Our drives are told apart in the cabinet by a colour. Design the coloured piece for the front panel; it should be seen from the front and from above, and never come loose.

Positions are from the panel's right edge, its underside and its front face. The panel is dark PC-ABS, 48 mm wide, 160 mm high and 2.4 mm thick. You may have it recessed and drilled to suit, as long as 1 mm of plate remains. A hinged window takes the area from 7.5 mm leftwards, above 132 mm, and must swing free. Below it, socket openings start 22.7 mm from the edge. The shell's roof, about 2.3 mm thick, begins behind the panel and may be relieved too, again down to 1 mm. There is no load but a wiping cloth. 20,000 a year.

The colour is moulded through, so it cannot rub off as print would. PC-ABS, the panel's own material, cements well and grows with heat at the same rate.

The strip is 1.2 mm thick and lies flush, which leaves 1.2 mm of panel behind it. It runs the full height, 1.5 mm in from the edge. It is 2.8 mm wide at the bottom and widens to 7.5 mm at about 55 mm up. Beside the window it narrows to 5.8 mm and keeps 0.2 mm clear of the pane.

At the top a tongue, 4 mm wide, turns back over the roof to 7 mm behind the front. That shows the colour from above.

Three pegs, 1.8 mm across, at 65, 95 and 125 mm up, place the strip while the cement sets. The mould parts at the back face, and the gate sits at the wide end.

CAD program (build123d, mm):

```python
"""Trim strip."""

from build123d import *

DRIVE_H = 160
FLAP_X = -7.5
FLAP_Z = 132
STRIP_X, STRIP_BEND, STRIP_T, STRIP_PEGS = (-9, -4.3, -1.5), (57, 52), 1.2, (65, 95, 125)
STRIP_RETURN = (-6, -2, 7)  # it turns over the top: both edges, and how far back


def front(y):
    """A plane across y, drawn in (x, z); it looks toward -y."""
    return Plane.XZ.offset(-y)


def polygon(*points):
    return Face(Wire.make_polygon(points if sum(a[0] * b[1] - a[1] * b[0] for a, b in zip(points, points[1:] + points[:1])) > 0 else points[::-1]))


def span(a0, a1, b0, b1):
    return polygon((a0, b0), (a1, b0), (a1, b1), (a0, b1))


def strip_outline(play=0):
    wide, narrow, edge = STRIP_X
    with BuildSketch() as strip:
        add(polygon((narrow - play, 0), (edge + play, 0), (edge + play, DRIVE_H), (FLAP_X + 0.2, DRIVE_H), (FLAP_X + 0.2, FLAP_Z - 0.3 + play), (wide - play, FLAP_Z - 0.3 + play),
                    (wide - play, STRIP_BEND[0]), (narrow - play, STRIP_BEND[1])))
        fillet([v for v in strip.vertices() if STRIP_BEND[1] - 1 < v.Y < STRIP_BEND[0] + 1], 3)
    return strip.sketch


PEGS = [((STRIP_X[0] + STRIP_X[2]) / 2, z) for z in STRIP_PEGS]

with BuildPart() as strip:
    with BuildSketch(front(0)):
        add(strip_outline())
    extrude(amount=-STRIP_T)
    with BuildSketch(front(STRIP_T)):
        add(span(*STRIP_RETURN[:2], DRIVE_H - STRIP_T, DRIVE_H))
    extrude(amount=STRIP_T - STRIP_RETURN[2], taper=0.6)
    with BuildSketch(front(STRIP_T)):
        with Locations(*PEGS):
            Circle(1.8 / 2)
    extrude(amount=-1.5)

result = strip.part
```
